The rounded steel skirt at the nose of a driverless truck ends 240 mm above the floor, but the plastic cover above it rises up to about 30 mm higher on each side. A piece is needed on each side to close the skirt's top there, 240 a year. In plan the skirt's inside is an arc of 591 mm radius about a point on the middle line, 26° to each side. A 58 mm tangent follows, then a corner of 67 mm radius, then a straight side at 12° to the direction of travel. A safety scanner 102 mm wide on the middle line must still lift in and out from above. There is no load but a hand or a dropped object.

A flat plate that follows the skirt's inner face closes the gap with one weld along its curved edge. It lies with its top level with the skirt's, so nothing stands up under the cover's edge.

The inner edge runs straight, 60 mm from the middle line. The two plates thus leave 120 mm open, and the 102 mm scanner passes with 9 mm on each side. The rear edge is a straight cut across the truck, 183 mm behind the plate's foremost point, well past the skirt's corner.

It is laser-cut from 4 mm S235, stiff enough for a hand and thick enough to weld to the skirt without burning through. The outline is flat and has no holes, so one blank turned over serves the other side. Tumbling takes the sharpness off the edges before welding.

The part in build123d (millimetres):

```python
"""Nose plate. It closes the skirt's top where the front cover's edge rises.

x = 0 is the truck's middle line, y runs back from 19 mm ahead of the skirt's foremost point, and z = 0 is the plate's underside, 236 mm above the floor.
"""

import math
from build123d import *

def sin(degrees):
    return math.sin(math.radians(degrees))


def cos(degrees):
    return math.cos(math.radians(degrees))


def tan(degrees):
    return math.tan(math.radians(degrees))


SEAM = 330
STEEL = 390
SIDE_FRONT = SEAM + 2
NOSE_Y, NOSE_R, NOSE_ARC, NOSE_CORNER, NOSE_TAPER = 19, 596, 26, 72, 12
SKIRT_T = 5
WHEEL_GUARD_Y = 210
BRACKET_T = 4


def panel(x0, x1, y0, y1, radius=0.0, mode=Mode.ADD):
    with Locations(((x0 + x1) / 2, (y0 + y1) / 2)):
        if radius:
            RectangleRounded(x1 - x0, y1 - y0, radius, mode=mode)
        else:
            Rectangle(x1 - x0, y1 - y0, mode=mode)


def nose_points(out, half=STEEL):
    """The right half of the nose in plan, so far outside the skirt: the ends of its arc, its flat and its corner, and its side at the seam."""
    turn = 90 - NOSE_TAPER
    arc = Vector(NOSE_R * sin(NOSE_ARC), NOSE_Y + NOSE_R * (1 - cos(NOSE_ARC)))
    corner = Vector(sin(turn) - sin(NOSE_ARC), cos(NOSE_ARC) - cos(turn)) * NOSE_CORNER
    short = half - (arc + corner).X - (SIDE_FRONT - (arc + corner).Y) * tan(NOSE_TAPER)
    flat = Vector(cos(NOSE_ARC), sin(NOSE_ARC)) * (short / (cos(NOSE_ARC) - sin(NOSE_ARC) * tan(NOSE_TAPER)))
    front, side = Vector(sin(NOSE_ARC), -cos(NOSE_ARC)) * out, Vector(sin(turn), -cos(turn)) * out
    return arc + front, arc + flat + front, arc + flat + corner + side, Vector(half, SIDE_FRONT) + side


SIDE_WAY = Vector(sin(NOSE_TAPER), cos(NOSE_TAPER))


def nose_plan(out, half=STEEL, past=0.0):
    arc, flat, corner, end = nose_points(out, half)
    end += SIDE_WAY * past
    with BuildSketch(mode=Mode.PRIVATE) as sketch:
        with BuildLine():
            Line(arc, flat)
            TangentArc(flat, corner, tangent=flat - arc)
            Line(corner, end)
            mirror(about=Plane.YZ)
            ThreePointArc((-arc.X, arc.Y), (0, NOSE_Y - out), arc)
            Line((-end.X, end.Y), end)
        make_face()
    return sketch.sketch


with BuildPart() as part:
    with BuildSketch():
        add(nose_plan(-SKIRT_T))
        panel(60, STEEL, 0, WHEEL_GUARD_Y, mode=Mode.INTERSECT)
    extrude(amount=BRACKET_T)

result = part.part
```
